- Covers the joint between a motor deck and the round rim it adjoins, one on each side, and catches the deck's front end should it shift sideways.
- Datum: the rim's axis and the deck's underside.
- Deck: flat sides 41.2 mm from the centre plane, 8 mm high, from 30.5 to 14 mm behind the axis. Pilot holes of 1.75 mm at 24.5 and 18 mm behind the axis, 4 mm up.
- Rim: 41 mm radius, starting 13 mm behind the axis.
- Room: a turning part passes 9 mm above the datum. From 35.5 mm back the deck widens to 43.8 mm, and the cover, apart from its fasteners, should not stand out beyond that.
- The motor's 38 N side force goes through the deck's own screws.
- 3,000 a year.

A flat strip does this job: 22 × 8 × 1.5 mm, cut by laser from galvanised sheet. A stamping die would not pay at 3,000 a year.

It is as high as the deck's side and stays 1 mm below the turning part. Its outer face lies 42.7 mm out, inside the wider part of the deck. From 29 mm behind the axis it runs forward to 7 mm, so it crosses the 1 mm joint and overlaps the rim by 6 mm.

Both 2.6 mm holes are over the deck, which puts them off-centre in the strip. The front end stays free and stands about 0.8 mm off the round rim at its tip. It puts no strain on the rim in normal use and meets it only if the deck moves. Two screws keep the strip from turning. The 1 mm corners take off the sharp points.

The part in CadQuery (millimetres):

```python
"""Deck strap, drawn flat: x runs forward from 18 mm behind the rim's axis, y up from 4 mm above the deck's underside, z through the thickness."""

import cadquery as cq

CLEAR = {2.2: 2.6, 2.5: 2.9, 2.9: 3.4, 3: 3.4, 3.5: 4, 4: 4.5, 6: 6.6}
STRAP_L = 22
STRAP_W = 8
STRAP_T = 1.5
STRAP_SCREWS = (-6.5, 0)

strap = (
    cq.Workplane("XY")
    .box(STRAP_L, STRAP_W, STRAP_T, centered=(True, True, False))
    .edges("|Z")
    .fillet(1)
)
strap = strap.cut(
    cq.Workplane("XY")
    .pushPoints([(x, 0) for x in STRAP_SCREWS])
    .circle(CLEAR[2.2] / 2)
    .extrude(STRAP_T)
)

result = strap
```
